- Guides two cable looms, each about Ø14, round the tail of a motor in a robot's shoulder. It turns with the motor from −100° to +125° against a fixed cheek.
- Datum: the arm's middle plane on the motor's axis, plus toward the cheek.
- Motor: Ø86 across its corners up to 101, then Ø78, tail ending at 123. Two plugs on its lower side reach from 101 to 115, and out to radius 46.
- Fixed hub round it: bore Ø103, from 54 to 84. Beyond it a fixed pocket, Ø136.
- Two posts with M3 threads end at 75, on a Ø90 circle.
- Each loom lies in a U, flattened to about 18 along the radius and 8 thick, one leg at 91.5 and radius 55, the other at 128 and radius 50. Flat between motor and hub, its leads are up to Ø4.5.
- Light loads; dry, under a cover. 400 a year.

The looms must not rub on the fixed hub while the motor turns, so the drum carries them through it. A sleeve lines the hub with 1 mm of play; it is 1.9 mm thick at the trough, and draft thins it to 1.2 mm at its free end. Between it and the motor's corners just over 5 mm remains, enough for 4.5 mm leads laid side by side.

Outside the hub the sleeve opens into a trough of Ø133 with an 11 mm rim, which holds the moving legs of both U's. A tube round the motor's tail reaches to 133 and keeps the fixed legs off the motor. Two slots in the trough's floor, each under a small bridge, take cable ties, so the looms pull on the drum and not on the plugs.

Two ears rest on the posts. Sleeve, trough, tube and ears in one thin piece call for moulding; I use nylon with 2 mm walls, and about 1.5 mm in the rim. The window for the leads leans 3.5°, so two mould halves shut on each other there and no slides are needed.

CAD program (FreeCAD, mm):

```python
"""Shoulder drum."""

import math
import FreeCAD as App
import Part
from FreeCAD import Vector

Y, Z = Vector(0, 1, 0), Vector(0, 0, 1)
CLEAR = {3: 3.4, 4: 4.5, 5: 5.5, 6: 6.6, 8: 9, 10: 11, 12: 13.5}
HEAD = {3: 5.5, 4: 7, 5: 8.5, 6: 10, 8: 13, 10: 16, 12: 18}  # ISO 4762


class MOTOR_750:
    frame, pcd, screw, brake, length = 80, 90, 6, 106, 128


class PLUG:  # keyed power and encoder plugs, on the brake's rear face
    length = 14


class CUP_32:
    out, adapter, motor = 45, 19, MOTOR_750


class BEARING_2:
    width = 16


class TIE:  # drawn tight round a loom
    d, band, width = 14, 1.2, 4.8


WIDE_TIE_D = 16.5  # round a loom and the bar of a cable drum


class POST:  # hexagon spacer
    thread, length = 3, 80


class AXIS_2:
    side, hub_seat, cup, bearing = 70, 79, CUP_32, BEARING_2
    hub_pocket, hub_bore, hub_t = 136, 103, 5
    legs = ((55, -91.5), (50, -128))


class DRUM:
    wall, sleeve, gap, draft, shut_off = 2, 1.9, 1, 0.6, 3.5
    rim, rim_t, ear, ear_t = 11, 1.5, (6.4, 8), 3
    bridge, tie, window = 7, 76, 69


def polar(r, angle):
    return r * math.cos(math.radians(angle)), r * math.sin(math.radians(angle))


def polygon(points):
    """A face through its corners."""
    return Part.Face(Part.makePolygon([*points, points[0]]))


def revolved(*outline):
    """A solid of revolution about z through (radius, z) corners."""
    return polygon([Vector(r, 0, z) for r, z in outline]).revolve(Vector(0, 0, 0), Z, 360)


def across(outline, half):
    """A prism along y through (x, z) corners."""
    return polygon([Vector(x, -half, z) for x, z in outline]).extrude(Y * (2 * half))


def both_sides(shape):
    """A shape and its copy, half a turn round z."""
    return [shape, shape.rotated(Vector(0, 0, 0), Z, 180)]


def drum_points(motor, z):
    """The posts of a cable drum stand beside two flats of its motor."""
    r = (motor.frame + 10) / 2
    return [Vector(r, 0, z), Vector(-r, 0, z)]


def octagon_corner(motor, less=0):
    """Of a motor's body, which is square with its corners cut back for the screw heads."""
    flat, corner = motor.frame / 2 - less, (motor.pcd - HEAD[motor.screw]) / 2 - 0.3 - less
    return flat, corner * math.sqrt(2) - flat


def drum_levels(axis):
    """The z of a cable drum's posts' feet and of its floor, and the radius of its bore. Its z runs to the right from the link's middle, and its y up."""
    return axis.cup.adapter + axis.cup.out + 1 - axis.side, axis.hub_seat + axis.hub_t + DRUM.gap, math.hypot(*octagon_corner(axis.cup.motor)) + 0.4


def drum_radii(axis):
    """Of the sleeve's inside at the floor, of the ties' middles, and of the rim."""
    rim = axis.hub_pocket / 2 - 1.5
    return axis.hub_bore / 2 - DRUM.gap - DRUM.sleeve, rim - DRUM.rim_t - TIE.band - WIDE_TIE_D / 2 - 0.2, rim


def drum_tie_seats(axis):
    """Under the middle of each tie, on the floor's lower face; x points outward."""
    seat = App.Placement(Vector(drum_radii(axis)[1], 0, drum_levels(axis)[1]), App.Rotation())
    return [App.Placement(Vector(0, 0, 0), App.Rotation(Z, s * DRUM.tie - 90)) * seat for s in (1, -1)]


def drum_bore(axis):
    """The (radius, z) corners of the inside above the floor: round the brake, round the encoder, and under the looms' fixed legs."""
    motor, lean, (leg_r, leg_y) = axis.cup.motor, math.tan(math.radians(DRUM.draft)), axis.legs[1]
    feet, floor, bore = drum_levels(axis)
    brake, tail, neck = feet + motor.brake + 0.5, feet + motor.length + 0.5, math.hypot(*octagon_corner(motor, motor.frame / 20)) + 0.4
    lengths = (bore, floor, brake), (neck, brake + 4, tail), (leg_r - TIE.d / 2 - 2.5 - DRUM.wall, tail + 3, 5 - leg_y)
    return [corner for r, low, high in lengths for corner in ((r + lean * (high - low), low), (r, high))]


def drum_window(axis):
    """For the looms and the motor's plugs. It leans all round, as the mould's halves shut on each other there."""
    (feet, floor, _), lining = drum_levels(axis), drum_radii(axis)[0]
    height = feet + axis.cup.motor.brake + PLUG.length + 1.5 - floor
    inset = height * math.tan(math.radians(DRUM.shut_off))
    corners = [(0, 0), *(polar(3 * lining, share * DRUM.window - 90) for share in (-1, 0, 1))]
    # both sides lean inward as the sector moves along -y
    sector = polygon([Vector(x, y, floor) for x, y in corners]).extrude(Vector(0, -inset / math.sin(math.radians(DRUM.window)), height))
    return Part.makeCone(lining, lining - inset, height, Vector(0, 0, floor)).common(sector)


def drum_ear_inside(axis):
    """The x of an ear's inner side."""
    return drum_points(axis.cup.motor, 0)[0].x - DRUM.ear[0] / 2


def drum_slots(axis):
    """Over the ears, for their screws. The three sides on which the mould's halves shut lean more than the outer one."""
    top, inside, outside = drum_levels(axis)[0] + POST.length + DRUM.ear_t, drum_ear_inside(axis), drum_radii(axis)[0] + 0.2
    height, half = drum_bore(axis)[-1][1] - top + 1, DRUM.ear[1] / 2
    spread, outer_spread = (height * math.tan(math.radians(angle)) for angle in (DRUM.shut_off, DRUM.draft))
    outlines = []
    for x1, x2, y, z in ((inside, outside, half, top), (inside - spread, outside + outer_spread, half + spread, top + height)):
        outlines.append(Part.makePolygon([Vector(x1, -y, z), Vector(x2, -y, z), Vector(x2, y, z), Vector(x1, y, z), Vector(x1, -y, z)]))
    return both_sides(Part.makeLoft(outlines, True, True))


def drum_backing(axis):
    """Two flats in the neck, beside those of the encoder, keep the wall behind the slots."""
    bore, top, lean = drum_bore(axis), drum_levels(axis)[0] + POST.length + DRUM.ear_t, math.tan(math.radians(DRUM.shut_off))
    low, high, inside = bore[2][1] - 1.5, bore[-1][1], drum_ear_inside(axis) - DRUM.wall
    neck = revolved((0, bore[0][1]), *((r + DRUM.wall / 4, z) for r, z in bore), (0, high))
    flat = neck.common(across([(inside - lean * (low - top), low), (2 * inside, low), (2 * inside, high), (inside - lean * (high - top), high)], inside))
    return both_sides(flat)


axis = AXIS_2

(feet, floor, _), (lining, _, rim), bore = drum_levels(axis), drum_radii(axis), drum_bore(axis)
wall, lean, half, start = DRUM.wall, math.tan(math.radians(DRUM.draft)), TIE.width / 2 + 0.3, axis.side - axis.bearing.width - 3
sleeve, thinning = lining + DRUM.sleeve, lean * (floor - start)
outside = [(bore[0][0] + wall, floor + wall), *((r + wall, z + 1) for r, z in bore[1:-1]), (bore[-1][0] + wall, bore[-1][1])]
drum = revolved((lining + thinning, start), (sleeve - thinning, start), (sleeve, floor), (rim, floor), (rim - lean * DRUM.rim, floor + DRUM.rim),
                (rim - DRUM.rim_t, floor + DRUM.rim), (rim - DRUM.rim_t - lean * DRUM.rim, floor + wall), *outside, *reversed(bore), (lining, floor))

inside = drum_ear_inside(axis)
ear = Part.makeBox(lining + DRUM.sleeve / 3 - inside, DRUM.ear[1], DRUM.ear_t, Vector(inside, -DRUM.ear[1] / 2, feet + POST.length))
drum = drum.multiFuse([*both_sides(ear), *drum_backing(axis)]).removeSplitter()

drum = drum.cut(drum_window(axis))
for slot in drum_slots(axis):
    drum = drum.cut(slot)
for point in drum_points(axis.cup.motor, feet + POST.length):
    drum = drum.cut(Part.makeCylinder(CLEAR[POST.thread] / 2, DRUM.ear_t, point))

# a tie passes through a slot in the floor, under a bridge
tie_slot = Part.makeBox(DRUM.bridge + 5, 2 * half, wall, Vector(-(DRUM.bridge + 5) / 2, -half, 0))
bridge = Part.makeBox(DRUM.bridge, 2 * (half + wall), wall, Vector(-DRUM.bridge / 2, -half - wall, wall))
for seat in drum_tie_seats(axis):
    drum = drum.cut(tie_slot.transformed(seat.toMatrix()))
    drum = drum.fuse(bridge.transformed(seat.toMatrix()))

result = drum.removeSplitter()
Part.show(result)
```
